We need the removable panel that closes the left end of a machine cabinet beside the magazine loader, with a window to look in. Positions are y from the cabinet's front and z from the floor, in mm.
- It screws to two 60 mm posts with M5 threads at y 66 and 834, z 1,000 and 1,335.
- Corner covers end at y 52 and 848; their outer faces stand 1.5 outside the posts. The panel should be flush with them.
- The panel below ends at z 953, and the roof's underside is at 1,378.5.
- The window pane is 244 x 194 x 3, centred at 450/1,167.5. A blow from inside must not knock it out.
- A snap-in pull, for lifting the panel off, needs a 38 x 100 cut-out at 140/1,167.5. Its catches grip 1.5 behind its rim.
- Output is 40 a year, for a clean room.

This is a flat guard panel that a fitter takes off by four screws, so it needs no folds: the posts hold it along both ends. It is laser-cut from DC01 steel and powder-coated.

The 1.5 mm sheet brings its face flush with the corner covers and suits the catches of the pull. At 790 x 421 mm it leaves 3 mm to each cover, 4 to the panel below and 0.5 under the roof. The M5 screws pass through 5.5 mm holes, which give a little room to even out those gaps.

The window opening is 208 x 158 mm, so the pane overlaps the sheet by 18 mm all round. The pane is bonded to the inside; a blow from within then presses it against the sheet instead of peeling it off. The opening's corners have an 18 mm radius. The pull's cut-out ends 25 mm short of the front post, which leaves room for its cup behind the sheet.

The part in CadQuery (millimetres):

```python
"""Upper left panel, seen from outside: x runs toward the cabinet's front and y up. The origin is the middle of the outer face, 450 from the front and 1,167.5 above the floor."""

import cadquery as cq


def row(count, pitch, middle=0):
    """Evenly spaced values about a middle."""
    return [middle + (k - (count - 1) / 2) * pitch for k in range(count)]


CLEARANCE = {3: 3.4, 4: 4.5, 5: 5.5, 6: 6.6, 8: 9, 10: 11, 12: 13.5, 16: 17.5}
DEPTH = 900
WAIST, EAVES = 955, 1380  # heights of the seams
CORNER_SIDE = 52
SKIN = 1.5
SIDE_GAP, TOP_GAP = 1.5, 2  # from a seam's middle to the panel's edge
TUBE = 60
FRAME_FRONT = 36
FRAME_BACK = DEPTH - FRAME_FRONT
POST_Y = (FRAME_FRONT + TUBE / 2, FRAME_BACK - TUBE / 2)
UPPER = (WAIST + TOP_GAP, EAVES - TOP_GAP)
END_SCREWS_Z = {UPPER: (1000, 1335)}
WINDOW = (208, 158)
WINDOW_R = 18
PULL_CUT = (38, 100)
END_PULL_Y = 140


def slab(size, r):
    """A rectangle with corners of radius r, as thick as the skin, its top at z = 0."""
    return cq.Workplane("XY").rect(*size).extrude(-SKIN).edges("|Z").fillet(r)


def middle(span):
    return (span[0] + span[1]) / 2


def extent(span):
    return span[1] - span[0]


def end_screws(tier):
    return [(x, z - middle(tier)) for x in row(2, extent(POST_Y)) for z in END_SCREWS_Z[tier]]


def end_panel(tier, edge=CORNER_SIDE + 2 * SIDE_GAP):
    return (
        slab((DEPTH - 2 * edge, extent(tier)), 2)
        .faces(">Z")
        .workplane(origin=(0, 0, 0))
        .pushPoints(end_screws(tier))
        .hole(CLEARANCE[5])
    )


window = slab(WINDOW, WINDOW_R)
pull = cq.Workplane("XY").center(DEPTH / 2 - END_PULL_Y, 0).rect(*PULL_CUT).extrude(-SKIN)

result = end_panel(UPPER).cut(window).cut(pull)
```
